- Eight of these hold up a flying robot that weighs 12 mN with its payload.
- Datum: the front edge of a drive frame, on its horizontal axis. That axis must stand 8.0 mm above the floor.
- The leg is fixed to the flat outer face of the frame's side plate, near its back.
- The plate's lower edge is 4.0 mm below the axis there. A window ends 7.51 mm behind the front edge, and a notch for another part reaches down to 2.64 mm below the axis. Keep clear of both.
- The plate's back edge slopes from 8.3 mm behind the front edge, at 2.9 mm below the axis, to 7.95 mm at the lower edge.
- Landings are gentle, on a flat dry floor.
- Make 80 a year, as light as possible.

A straight strip does this job, so the leg is a plain rectangle of 5.1 × 0.55 × 0.16 mm, laser-cut from carbon sheet.

Its top lies 2.9 mm below the axis, clear of the notch, and its lower end is on the floor. About 1.1 mm overlaps the side plate for glue. The 0.55 mm width uses the strip of plate behind the window, and overhangs the sloping back edge slightly at the bottom.

About 4 mm stands free. Taking 50 GPa for the carbon and a free lower end, it buckles at π² × 50,000 × 0.000188 / (4 × 4²) = 1.4 N. That is over a hundred times the robot's whole weight, so one leg can carry the robot alone.

The part in build123d (millimetres):

```python
"""Leg, drawn flat: x runs down the leg from the middle of its top end, which stands 2.9 mm below the frame's axis."""

from build123d import *

HEIGHT = 8.0  # floor to the actuators' axes
SHEET = 0.16  # airframe
LEG_TOP = -2.9
LEG_WIDTH = 0.55


def cut_from(outline, thickness):
    with BuildPart() as piece:
        extrude(outline, amount=thickness, dir=(0, 0, 1))
    return piece.part


def band(start, end, width):
    with BuildSketch() as outline:
        with Locations((start, 0)):
            Rectangle(end - start, width, align=(Align.MIN, Align.CENTER))
    return outline.sketch


length = HEIGHT + LEG_TOP
width = LEG_WIDTH
thickness = SHEET

result = cut_from(band(0, length, width), thickness)
```
